Design the cross slat for a full-size bed deck, twelve to a bed, at 160 mm pitch. The foam mattress on top allows no gap over 85 mm.

Datum: the bed's centre line.
- Side rails' inner faces are at x = ±691. Ledges 40 mm wide run along them, and the slat rests on these.
- At the outermost slats, screw heads stand 7.6 mm proud of the rails.
- A 44 mm wide bearer, level with the ledges, supports the slat at x = -330.
- Pilots for 4 x 45 mm screws wait at x = ±664 in the ledges and x = -330 in the bearer, 21 mm deep.

Worst case is a heavy person kneeling on two slats, 670 N on each, anywhere. The slats also keep the rails from spreading. 36,000 a year.

The longest clear span runs from the bearer's edge at -308 to the ledge's edge at 651, or 959 mm. With 670 N in its middle the moment is 161 N m. A pine slat of 85 x 25 mm has a section modulus of 8,854 mm³, which gives 18 MPa. Its sag is about 11 mm, which a foam mattress tolerates.

The 85 mm width also settles the gap: 160 - 85 = 75 mm.

I make it 1,364 mm long, 9 mm short of each rail, to clear the proud screw heads. All twelve can then be identical.

Three 4.5 mm holes, countersunk to 8 mm, keep the screw heads out of the mattress. The end ones sit 18 mm from the ends, over four screw diameters, and tie the rails together. Planed stock is sawn and drilled in a jig. The long edges have a 3 mm radius to spare the mattress.

The model, in FreeCAD:

```python
"""Slat."""

import FreeCAD as App
import Part
from FreeCAD import Vector

WIDTH = 1440
SKIN = 1
FOAM = 6
ARRIS = 3
PADDING = SKIN + FOAM
RAIL_T = 22
RAIL_X = WIDTH / 2 - PADDING - RAIL_T
SLAT_W, SLAT_T, SLAT_GAP, SLAT_SCREW_IN = 85, 25, 9, 18  # the gap clears the screw heads on the rails
SLAT_L = 2 * (RAIL_X - SLAT_GAP)
PANEL_T = 18
BOX_W = 975
SHUT_X = WIDTH / 2 - PADDING - PANEL_T
BEARER_W = 44
BUFFER_H = 10
BEARER_X = SHUT_X - BOX_W - PANEL_T - BUFFER_H - BEARER_W / 2
CLEAR = 4.5
SINK = 8
SIDES = (-1, 1)
SLAT_HOLES = [(s * (SLAT_L / 2 - SLAT_SCREW_IN), 0) for s in SIDES]
SLAT_HOLES.append((BEARER_X, 0))


def timber(length, width, depth, radius=ARRIS):
    """Planed wood with eased edges, along x, lying on z = 0."""
    wood = Part.makeBox(length, width, depth, Vector(-length / 2, -width / 2, 0))
    edges = [e for e in wood.Edges if abs(e.tangentAt(e.FirstParameter).x) > 0.99]
    return wood.makeFillet(radius, edges)


slat = timber(SLAT_L, SLAT_W, SLAT_T)
for x, y in SLAT_HOLES:
    slat = slat.cut(Part.makeCylinder(CLEAR / 2, SLAT_T + 2, Vector(x, y, -1)))
    slat = slat.cut(Part.makeCone(0, SINK / 2, SINK / 2, Vector(x, y, SLAT_T - SINK / 2)))

result = slat
Part.show(result)
```
